Design the wheel body for a 13.5 kg robot that drives on foam tiles and turns by skidding. Six are needed a year. Axial positions are in mm from the hub's flange face, outward positive.

- A rubber tread, 91.1 inside and 101 outside, is glued on. It spans −20 to +5.
- The metal hub has a flange 25.4 across, a pilot 9.95 across and 5 long, and four M3 threads on a circle of 19.56.
- The hub's set screw lies at −3.75 and points outward along a radius. A straight key must reach it from outside the tread, which has a 5 mm hole there.
- A fixed plate stands at +10.2 on the outer side, with a bearing flange in front of it. No screw head may stand proud of the wheel.
- One wheel may carry 66 N, and grip then puts 3.3 N m through it.

Six wheels don't pay for a mould, and turning them from solid would waste most of a thick disc. They are printed in PETG, half filled, which takes knocks better than a brittle plastic.

The body is 91 mm across and 25 wide, to fill the tread. A 5 mm web at the outer side meets the hub. Four countersunk screws carry the torque: 3.3 N m / (4 × 9.78 mm) = 84 N each. Their heads sit flush in the web.

A 3 mm rim supports the rubber. Six ribs, 2.4 mm thick, stand 5 mm above the web and stiffen it. Between them are 14 mm holes, and twelve windows lie further out; both save weight and printing time. Twelve 3 mm holes lie between the windows.

A 5 mm hole through the rim lines up with the set screw. No rib stands in the key's way.

The part in CadQuery (millimetres):

```python
"""Wheel. z = 0 is its outer face, at +5 from the hub's flange face, and z runs inward: the flange face lies at z = 5."""

import math
import cadquery as cq

CLEAR = 3.4
SINK = 6.8  # ISO 10642 M3 head
KEY_HOLE = 5
HUB_L = 7.5
PILOT_D = 10
HUB_CIRCLE = 19.56
WHEEL_D, TREAD, WHEEL_W, WHEEL_WEB, WHEEL_RIM = 101, 5, 25, 5, 3
WHEEL_HOLES, WHEEL_RING, WHEEL_WINDOW, WHEEL_VENT = 12, 37, (7.5, 9), 3


def polar(centre, radius, angle):
    return centre[0] + radius * math.cos(math.radians(angle)), centre[1] + radius * math.sin(math.radians(angle))


def hub_holes(count=4, start=45):
    return [polar((0, 0), HUB_CIRCLE / 2, start + k * 360 / count) for k in range(count)]


WHEEL_KEY_Z = WHEEL_WEB + HUB_L / 2  # a straight key reaches the hub's set screw through tread and rim

r = WHEEL_D / 2 - TREAD

windows = (
    cq.Workplane("XY")
    .polarArray(WHEEL_RING, 0, 360, WHEEL_HOLES)
    .rect(*WHEEL_WINDOW)
    .extrude(WHEEL_WEB)
    .edges("|Z")
    .fillet(2)
)
rim = cq.Workplane("XY").circle(r).circle(r - WHEEL_RIM).extrude(WHEEL_W)
ribs = (
    cq.Workplane("XY")
    .polarArray((r + 14) / 2, 360 / WHEEL_HOLES, 360, WHEEL_HOLES // 2)
    .rect(r - 16, 2.4)
    .extrude(2 * WHEEL_WEB)
    .intersect(cq.Workplane("XY").circle(WHEEL_RING - 4).extrude(2 * WHEEL_WEB))
)

wheel = (
    cq.Workplane("XY")
    .circle(r)
    .circle((PILOT_D + 0.2) / 2)
    .extrude(WHEEL_WEB)
    .cut(windows)
    .polarArray(WHEEL_RING + 1, 180 / WHEEL_HOLES, 360, WHEEL_HOLES)
    .circle(WHEEL_VENT / 2)
    .cutBlind(WHEEL_WEB)
    .polarArray(23, 0, 360, WHEEL_HOLES // 2)
    .circle(7)
    .cutBlind(WHEEL_WEB)
    .union(rim)
    .union(ribs)
)
wheel = (
    wheel.copyWorkplane(cq.Workplane("YX"))
    .pushPoints(hub_holes())
    .cskHole(CLEAR, SINK, 90)
)
wheel = (
    wheel.copyWorkplane(cq.Workplane("YZ", origin=(r, 0, 0)))
    .pushPoints([(0, WHEEL_KEY_Z)])
    .hole(KEY_HOLE, WHEEL_RIM + 0.5)
)

result = wheel
```
